Design the bracket that stands on a walking robot's foot behind the ankle. Two push rods from the calf act on it to pitch and roll the foot.

Datum: the centre of the ankle, y backward, z up, x sideways.

- Foot plate: top at z = -44, with M5 screws from below at x = ±8, y = 30 and 42.
- Ankle journal: 12 in diameter along y, reaching y = 32. It runs in a flanged bush 12 x 14 x 8 whose flange (20 x 1) bears on a face at y = 24.
- Rod shaft: 16 in diameter along x, through y = 48, z = 22.4, pressed in. Its parallel part runs from x = -20 to 14, where an 18 mm collar stops it.
- The rods act at x = ±48, parallel to the shin. Together they put up to 120 N m about the ankle, from 70° toes up to 30° toes down.
- The shin's fork straddles the ankle with a slot 30 wide, 45 high, and leans up to 30° toward the post. Its back edge runs 17 behind the ankle, along the shin.
- The foot also rolls up to 30° each way. With the toes down this narrows to 27° at a pitch of 15°, 21° at 20° and 12° at 30°.
- The shoe's opening ends at y = 53, below z = -14.

Dust and knocks are normal. 300 a year.

With the foot level, 120 N m / 48 mm puts 2.5 kN on the shaft. Ahead of it stands a neck that also houses the ankle bush. I mill the post from 7075 plate, then bore the bush and shaft seats; tumbling and anodising finish it.

It is 28 mm wide, but only 20 mm where it enters the fork's slot. The front face slopes back above the bush, because the shin leans over it.

At 28 mm throughout, and sloping back from z = 15, the post would not clear the fork when the foot rolls with its toes fully down: the front edges above the bush would touch at about 2.5° of roll, and at 12° they would lie some 2 mm inside the fork. So each side is stepped in by 4 mm ahead of a line from y = 24, z = 4 to y = 40, z = 31, which leaves 3 mm of wall at the shaft's seat. The slope starts at z = 13, because from 15 it would pass the top of the slot by only 0.4 mm. With both, the post keeps at least 0.9 mm from the shin.

The neck is 14 mm deep. At the bush bore the rods bend it with 2.5 kN x 16 mm = 40 N m when the foot is level, and with about 85 N m when the toes are fully up. That gives some 160 N/mm², far below the alloy's yield. Large radii lead from the neck into the foot and into the head round the shaft.

The shaft's seat runs the full 28 mm for a long press fit. The foot spreads back to y = 48 to take four M5 threads in holes 12 mm deep.

CAD program (build123d, mm):

```python
"""Heel post."""

import math
from dataclasses import dataclass
from build123d import *

X, Y, Z = Vector(1, 0, 0), Vector(0, 1, 0), Vector(0, 0, 1)
LEAD = 0.4  # lead-in chamfer of seats and pilots


def seat(at, normal, x_dir=None):
    """A face to build on: its middle, the way it looks, and where its angles start."""
    return Plane(tuple(at), x_dir=x_dir or (Y if abs(normal.X) > 0.9 else X), z_dir=normal)


def polar(r, angle, about=(0, 0)):
    return about[0] + r * math.cos(math.radians(angle)), about[1] + r * math.sin(math.radians(angle))


def grid(us, vs):
    return tuple((u, v) for u in us for v in vs)


def both(value):
    return -value, value


def disc(d, at=(0, 0)):
    return Face(Wire.make_circle(d / 2, Plane((*at, 0))))


def outline(*corners):
    """A polygon through corners (u, v) or (u, v, radius)."""
    points, stops, edges = [Vector(*c[:2]) for c in corners], [], []
    for k, corner in enumerate(corners):
        p, r = points[k], corner[2] if len(corner) > 2 else 0
        a, b = (points[k - 1] - p).normalized(), (points[(k + 1) % len(points)] - p).normalized()
        half = math.radians(a.get_angle(b)) / 2
        stops.append([p + a * (r / math.tan(half)), p + (a + b).normalized() * (r / math.sin(half) - r), p + b * (r / math.tan(half))] if r else [p])
    for here, following in zip(stops, stops[1:] + stops[:1]):
        if len(here) > 1:
            edges.append(Edge.make_three_point_arc(*here))
        if (here[-1] - following[0]).length > 1e-6:
            edges.append(Edge.make_line(here[-1], following[0]))
    return Face(Wire(edges))


def pad(along, start, end, *faces, mode=Mode.ADD):
    """Extrudes faces between two heights along "x" (sketched in y, z), "y" (in x, z), "z" (in x, y) or a seat's normal."""
    plane = along if isinstance(along, Plane) else {"x": Plane.YZ, "y": Plane.XZ, "z": Plane.XY}[along]
    low, high = sorted((-start, -end) if isinstance(along, str) and along == "y" else (start, end))
    extrude([plane.offset(low) * face for face in faces], high - low, dir=plane.z_dir, mode=mode)


def cut(along, start, end, *faces):
    pad(along, start, end, *faces, mode=Mode.SUBTRACT)


def turned(*steps, on=Plane.XY, mode=Mode.ADD):
    """Revolves a profile of corners (diameter, z) or (diameter, z, chamfer) about a seat's normal."""
    corners, points = [Vector(s[0] / 2, 0, s[1]) for s in steps], []
    for k, step in enumerate(steps):
        p, near = corners[k], (corners[k - 1], corners[(k + 1) % len(steps)])
        points += [p + (q - p).normalized() * step[2] for q in near] if len(step) > 2 else [p]
    revolve(on * Face(Wire.make_polygon(points)), Axis(on.origin, on.z_dir), mode=mode)


def bore(on, d, depth):
    """A seat sunk into a face, with its lead-in."""
    turned((0, 0), (d + 2 * LEAD, 0), (d, -LEAD), (d, -depth), (0, -depth), on=on, mode=Mode.SUBTRACT)


COARSE = {2.5: 0.45, 3: 0.5, 4: 0.7, 5: 0.8, 6: 1, 8: 1.25, 10: 1.5}


@dataclass(frozen=True)
class Bolts:
    """A pattern of cap screws. The seat is the face where the thread starts and looks toward the heads; grip is what lies under a head."""

    on: Plane
    spots: tuple
    m: float
    grip: float
    length: float

    @property
    def engaged(self):
        return self.length - self.grip


def holes(on, spots, d, start, end):
    cut(on, start, end, *(disc(d, spot) for spot in spots))


def tapped_holes(bolts, depth=None):
    """Drilled four pitches past the screw's tip, unless a depth is given."""
    holes(bolts.on, bolts.spots, bolts.m, 0, -(depth or math.ceil(bolts.engaged + 4 * COARSE[bolts.m])))


HEEL_ARM = 53
HEEL_RISE = 25
ANKLE_BUSH = (12, 14, 8, 20, 1)
HEEL = polar(HEEL_ARM, HEEL_RISE)
HEEL_SHAFT_D = 16
POST_Y = 24
POST_T = 9
POST_X = 14
SLOT_X = 10  # half the width that enters the fork's slot
FOOT_TOP = -44
POST_BOLTS = [Bolts(seat((0, y, FOOT_TOP), -Z), grid(both(8), rows), 5, 4, 12) for y, rows in ((-POST_Y - POST_T / 2, [0]), (36, both(6)))]

with BuildPart() as piece:
    pad("x", *both(POST_X), outline((POST_Y, FOOT_TOP), (48, FOOT_TOP), (48, -30, 6), (38, -18, 8), (38, 4, 10), (66, 18, 11.5), (49.5, 41, 11.5), (POST_Y, 13, 4)))
    for s in (1, -1):  # room for the fork when the foot rolls: ahead of a line through y = 24, z = 4 and y = 40, z = 31
        cut("x", s * SLOT_X, s * (POST_X + 1), outline((16, -9.5), (48, 44.5), (16, 44.5)))
    bore(seat((POST_X, *HEEL), X), HEEL_SHAFT_D, 2 * POST_X)
    bore(seat((0, POST_Y, 0), -Y), ANKLE_BUSH[1], POST_T)
    tapped_holes(POST_BOLTS[1])

result = piece.part
```
